Six rods carry this small plate under a delta robot, and the gripper's spindle turns in its middle. Every gram is accelerated at 30 m/s².

Datum: the centre, in the plane of the ball joints, z up.
- Three cross pins, 9 mm in diameter, lie tangentially 39 mm from the centre at 120°. Each has a cone that must seat 19 mm from its middle.
- Rod force: up to about 205 N at each pin end.
- Spindle: two bearings 12 × 24 × 6 mm, from z = −6 to 0 and from 10 to 16, outer rings tight and held apart.
- The gripper's mass pulls 80 N down at up to 50 mm off the axis. In a sideways start it pulls 20 N down there and 60 N sideways at z = −69.
- A universal joint turns above z = 18, and a tool flange below z = −8.
- It hangs over open goods.
- 100 a year.

Three pins and two bearings need true positions in very little metal, so the platform is milled and bored from 6061, then tumbled and anodised.

The plate is a three-armed star, 12 mm thick, which leaves 1.5 mm above and below the 9 mm pin holes. Each arm is 38 mm wide, so a countersink at one side meets the pin's cone exactly 19 mm out and centres the pair of balls. The arms end 6 mm beyond the pins, and 8 mm blends join them.

The sideways start loads the bearings most. With their centres 16 mm apart, the lower one takes 60 × 82 / 16 + 20 × 50 / 16 = 370 N from the gripper alone. A 34 mm boss from z = −6 to 16 gives them this spacing and stays 2 mm clear of joint and flange. The seats are bored from both ends, 0.01 mm under the ring, against a 21 mm shoulder that holds the outer rings apart. They are plugged before tumbling and anodising, since a 10 µm film would close them by another 0.01 mm and double the press.

The part in OpenSCAD (millimetres):

```openscad
// Platform.

$fn = 96;

SECTORS = [0, 120, 240];
PLATFORM_R = 39;
LEAD = 0.5;  // lead-in chamfers
PIN_D = 9;
PIN_SEAT = 0.6;
PLATFORM_T = 12;
LOBE_W = 38;
LOBE_BLEND = 8;
LOBE_CHAMFER = 2;
BOSS_D = 34;
BOSS_Z = [-PLATFORM_T / 2, 16];
BEARING_D = 24;
BEARING_W = 6;
BEARING_SHOULDER = 21;
BEARING_PRESS = 0.01;

LOBE_R = PLATFORM_R + PLATFORM_T / 2;
eps = 0.01;

// What a tool takes out below z = 0, with a lead-in chamfer at the mouth.
module seat(d, depth, lead = LEAD) {
    rotate_extrude()
        polygon([
            [0, eps],
            [d / 2 + lead, eps],
            [d / 2 + lead, 0],
            [d / 2, -lead],
            [d / 2, -depth],
            [0, -depth]
        ]);
}

// Three lobes, blended where they meet and running past their ends.
module platform_outline() {
    offset(r = -LOBE_BLEND) offset(delta = LOBE_BLEND)
        for (a = SECTORS)
            rotate(a)
                translate([-LOBE_W / 2, -LOBE_R - 1])
                    square([LOBE_W, LOBE_R + 1]);
}

// Triangular envelope whose flats are the chamfered lobe ends.
module lobe_ends() {
    rotate(-30)
        hull() {
            cylinder(h = PLATFORM_T - 2 * LOBE_CHAMFER, r = 2 * LOBE_R, center = true, $fn = 3);
            cylinder(h = PLATFORM_T, r = 2 * (LOBE_R - LOBE_CHAMFER), center = true, $fn = 3);
        }
}

module platform() {
    difference() {
        union() {
            intersection() {
                linear_extrude(PLATFORM_T + 2, center = true)
                    platform_outline();
                lobe_ends();
            }
            translate([0, 0, BOSS_Z[0]])
                cylinder(h = BOSS_Z[1] - BOSS_Z[0], d = BOSS_D);
        }

        // bearing seats, from above and from below
        translate([0, 0, BOSS_Z[1]])
            seat(BEARING_D - BEARING_PRESS, BEARING_W);
        translate([0, 0, BOSS_Z[0]])
            rotate([180, 0, 0])
                seat(BEARING_D - BEARING_PRESS, BEARING_W);

        // bore between the bearing shoulders
        translate([0, 0, BOSS_Z[0] - eps])
            cylinder(h = BOSS_Z[1] - BOSS_Z[0] + 2 * eps, d = BEARING_SHOULDER);

        // pin holes across the lobes
        for (a = SECTORS)
            rotate(a)
                translate([LOBE_W / 2, -PLATFORM_R, 0])
                    rotate([0, 90, 0])
                        seat(PIN_D, LOBE_W + eps, PIN_SEAT);
    }
}

platform();
```
